A carriage hangs on an AT20 belt, 32 mm wide, by two bars that grip it without holes; this one lies on the toothed side and helps to carry 1.3 kN along the belt. The bar on the back stops it 7.4 mm from the belt's back, where the belt is 7.8 mm thick with teeth 4.8 mm high and gaps 5.6 mm wide at the root, 8.2 mm at 2.9 mm from it and 12.8 mm at the tips; two M5 x 25 screws, 51 mm apart across the belt, come through that bar and have 7.6 mm left for this one. Centred on the belt, it passes through a pulley pocket 31 mm wide at the belt's tooth tips and 14.5 mm deep from there, with a round bottom of 15 mm radius, in a pulley 39 mm thick with its flanges, while its ends run in 25 mm slots of two forks that lie 22 to 31 mm either side of the middle. An M4 stop screw at the end of each fork, 26.5 mm from the middle, stands 0.8 mm behind this bar and meets it over the end of the M5 screw. The yearly number is 160.

The grip comes from one rib, 32 mm long and 4.8 mm high, that stands in a gap between two teeth. Its 5.4 mm tip enters the 5.6 mm root, and its flanks widen at 30° and wedge against the teeth. Since the bars close to 7.4 mm on a 7.8 mm belt, the tip also presses 0.4 mm into the land. The flanks touch the teeth up to 3.7 mm from the land. If the rib took the whole 1.3 kN, the tooth would see 1,300 / (3.7 × 32) = 11 MPa. That needs a pull test.

The bar is 7.6 mm thick, so the screws end flush in its threads. Its neck, 41 mm long with rounded corners, is only 16 mm wide, which leaves at least 3.3 mm to the pocket's round bottom and 1 mm beyond each flange. The ends widen to 23 mm, free in the 25 mm slots.

Stainless 303 mills well and needs no coating that the belt could rub off.

CAD program (CadQuery, mm):

```python
"""Tooth bar. Lies on the belt's teeth (z = 0); its rib stands in the gap between two of them."""

import math
import cadquery as cq

BELT_W = 32
FORK_T = 9
FORK_GAP = 44
CLAMP_T, CLAMP_JAW, CLAMP_WAIST, CLAMP_HEAD, CLAMP_FILLET = 10, 7.4, 16, 23, 3.2  # the jaw squeezes the belt by 0.4
CLAMP_H = FORK_GAP + 2 * FORK_T
CLAMP_NECK = 41
CLAMP_SCREWS = 51
CLAMP_SCREW_L = 25
TOOTH_BAR_T = CLAMP_SCREW_L - CLAMP_T - CLAMP_JAW  # the screws end flush, where the stop screws bear
RIB_TIP, RIB_H, RIB_L, RIB_ANGLE = 5.4, 4.8, BELT_W, 30  # wedged between two teeth and 0.4 into the land


def mirrored(half):
    return [*half, *[(-x, y) for x, y in reversed(half)]]


outline = mirrored([
    (CLAMP_HEAD / 2, -CLAMP_H / 2),
    (CLAMP_HEAD / 2, -CLAMP_NECK / 2),
    (CLAMP_WAIST / 2, -CLAMP_NECK / 2),
    (CLAMP_WAIST / 2, CLAMP_NECK / 2),
    (CLAMP_HEAD / 2, CLAMP_NECK / 2),
    (CLAMP_HEAD / 2, CLAMP_H / 2),
])

rib = (
    cq.Workplane("XZ")
    .polyline(mirrored([(RIB_TIP / 2 + RIB_H * math.tan(math.radians(RIB_ANGLE)), 0), (RIB_TIP / 2, RIB_H)]))
    .close()
    .extrude(RIB_L / 2, both=True)
)

bar = (
    cq.Workplane("XY")
    .polyline(outline)
    .close()
    .extrude(-TOOTH_BAR_T)
    .edges("|Z")
    .filter(lambda e: abs(abs(e.Center().x) - CLAMP_WAIST / 2) < 0.01)
    .fillet(CLAMP_FILLET)
    .faces("<Z")
    .workplane(origin=(0, 0, 0))
    .pushPoints([(0, s * CLAMP_SCREWS / 2) for s in (-1, 1)])
    .hole(5)
    .union(rib)
)

result = bar
```
